We want a soft grip for the lower handle of locking pliers. The handle's rear is a steel channel, 10.6 mm wide, with walls 7.3 mm high and 1.8 mm thick, open toward the other handle. Measured along its back from the knee, it ends on a slant, at 44.5 mm on the rim and 49.3 mm on the back; two flanges near the knee stand 11 mm high and end at 3.8 mm. The grip goes on from the rear. Fingers push outward on the open side with up to 65 N to release the tool, often in gloves, and squeeze with up to 250 N. Expect oil and damp, and 300,000 a year.

Fingers release the tool by pushing on the channel's open side, exactly where two 1.8 mm sheet edges would dig in. So the grip is a pad over that side, about 5 mm thick in the middle and 16 to 17 mm wide over most of its length. Its sides reach down over the walls, some 2 to 3 mm thick. The handle's back is left bare for most of the length, since its rounded steel needs no cover.

The pad starts about 1 mm behind the flanges. At the rear a closed cap, about 3.6 mm thick, follows the handle's slant and covers its cut end. Two shallow grooves cross the pad.

It is injection moulded in TPU. The mould parts on the grip's middle plane, and a slide forms the handle's room and draws out along it. That room has the handle's outside shape, so the grip pushes on from behind and is bonded.

The part in CadQuery (millimetres):

```python
"""Grip."""

import math

import cadquery as cq

SHEET = 1.8  # both handles
LEVER_HALF, LEVER_BEND = 5.3, 1.5 * SHEET  # the back and the flanges take the least inner radius of C45
LEVER_CORNER = LEVER_BEND + SHEET
BEAD_STEP = 0.3
BEAD_ARC = 69
BEAD_RAMP = 5
WALL_TOP = 7.3
LEVER_END = [(44.5, WALL_TOP, 0), (50.3, -1.5, 0)]
GRIP_NOSE = [(4.8, 10.6, 9.2, 6.5, -2), (8, 12, 10.3, 7.6, -2.7), (12, 12.3, 10.5, 8, -3)]
GRIP_BODY = [GRIP_NOSE[-1], (56, 12.3, 10.5, 8.5, -3)]
GRIP_SHOULDER, GRIP_END_AT, GRIP_END_LEAN, GRIP_END_RADIUS, GRIP_END_EDGE = 1.2, (51.3, 3.6), 33, 45, 1
GRIP_OPEN = [(0, 12.5, 0), (13.5, 3.9, 10), (37, 3.9, 2), (44.5, -4, 0), (0, -4, 0)]
GROOVES, GROOVE, GROOVE_TOP, GROOVE_SWEEP = (34.5, 39.5), 1.4, 12.6, 17


def outline(corners):
    body = cq.Workplane("XY", origin=(0, 0, -10)).polyline([c[:2] for c in corners]).close().extrude(20)
    for x, y, radius in corners:
        if radius:
            body = body.edges(cq.selectors.NearestToPointSelector((x, y, 0))).fillet(radius)
    return body


def on_corner(middle, angle):
    a = math.radians(angle)
    return (middle + LEVER_CORNER * math.cos(a), LEVER_CORNER + LEVER_CORNER * math.sin(a))


def opposite(point):
    return cq.Vector(-point.x, point.y, 0)


def grip_section(x, crown, shoulder, half, bottom):
    belly = bottom - (shoulder - bottom) / 3
    rise = crown - shoulder
    crown_radius = (half**2 + rise**2) / (2 * rise)
    crown_center = cq.Vector(0, crown - crown_radius, 0)

    def side_at(t):  # point, derivative and outward normal of the belly's Bezier curve
        point = cq.Vector(half * (1 - 6 * t**2 + 4 * t**3), shoulder - 3 * t * (1 - t) * (shoulder - belly), 0)
        slope = cq.Vector(-12 * half * t * (1 - t), -3 * (1 - 2 * t) * (shoulder - belly), 0)
        return point, slope, cq.Vector(-slope.y, slope.x, 0).normalized()

    # the shoulder's arc touches the crown and the belly
    low, high = 0.0, 0.5
    for _ in range(60):
        t = (low + high) / 2
        side, slope, normal = side_at(t)
        center = side - normal * GRIP_SHOULDER
        if (center - crown_center).Length > crown_radius - GRIP_SHOULDER:
            low = t
        else:
            high = t
    crown_normal = (center - crown_center).normalized()
    crown_end = crown_center + crown_normal * crown_radius
    middle = center + (normal + crown_normal).normalized() * GRIP_SHOULDER
    control = side + slope * ((1 - 2 * t) / 3)

    return (
        cq.Workplane("ZY", origin=(x, 0, 0))
        .moveTo(crown_end.x, crown_end.y)
        .threePointArc((0, crown), opposite(crown_end))
        .threePointArc(opposite(middle), opposite(side))
        .bezier([opposite(side), opposite(control), control, side])
        .threePointArc(middle, crown_end)
        .wire()
        .val()
    )


def grip_outside():
    nose, body = (
        cq.Workplane(obj=cq.Solid.makeLoft([grip_section(*row) for row in rows]))
        for rows in (GRIP_NOSE, GRIP_BODY)
    )
    lean = math.radians(GRIP_END_LEAN)
    end_center = (
        GRIP_END_AT[0] - GRIP_END_RADIUS * math.cos(lean),
        GRIP_END_AT[1] - GRIP_END_RADIUS * math.sin(lean),
        0,
    )
    end = cq.Workplane(cq.Plane(end_center, (0, -1, 0), (0, 0, 1))).sphere(GRIP_END_RADIUS)
    grip = nose.union(body).intersect(end)
    grip = grip.faces("%SPHERE").edges().fillet(GRIP_END_EDGE)
    grip = grip.cut(outline(GRIP_OPEN))
    for x in GROOVES:
        groove = cq.Solid.makeTorus(
            GROOVE_SWEEP, GROOVE / 2, cq.Vector(x, GROOVE_TOP - GROOVE_SWEEP, 0), cq.Vector(1, 0, 0)
        )
        grip = grip.cut(cq.Workplane(obj=groove))
    return grip


def grip_room():  # the end of the lower handle
    corner = LEVER_HALF - LEVER_CORNER
    bead = corner - BEAD_STEP
    bead_end, corner_end = BEAD_ARC - 90, BEAD_ARC + BEAD_RAMP - 90
    room = (
        cq.Workplane("ZY")
        .moveTo(0, 0)
        .lineTo(bead, 0)
        .threePointArc(on_corner(bead, (bead_end - 90) / 2), on_corner(bead, bead_end))
        .lineTo(*on_corner(corner, corner_end))
        .threePointArc(on_corner(corner, corner_end / 2), (LEVER_HALF, LEVER_CORNER))
        .lineTo(LEVER_HALF, WALL_TOP)
        .lineTo(0, WALL_TOP)
        .mirrorY()
        .extrude(-GRIP_BODY[-1][0])
    )
    return room.intersect(outline([*LEVER_END, (0, -1.5, 0), (0, WALL_TOP, 0)]))


result = grip_outside().cut(grip_room())
```
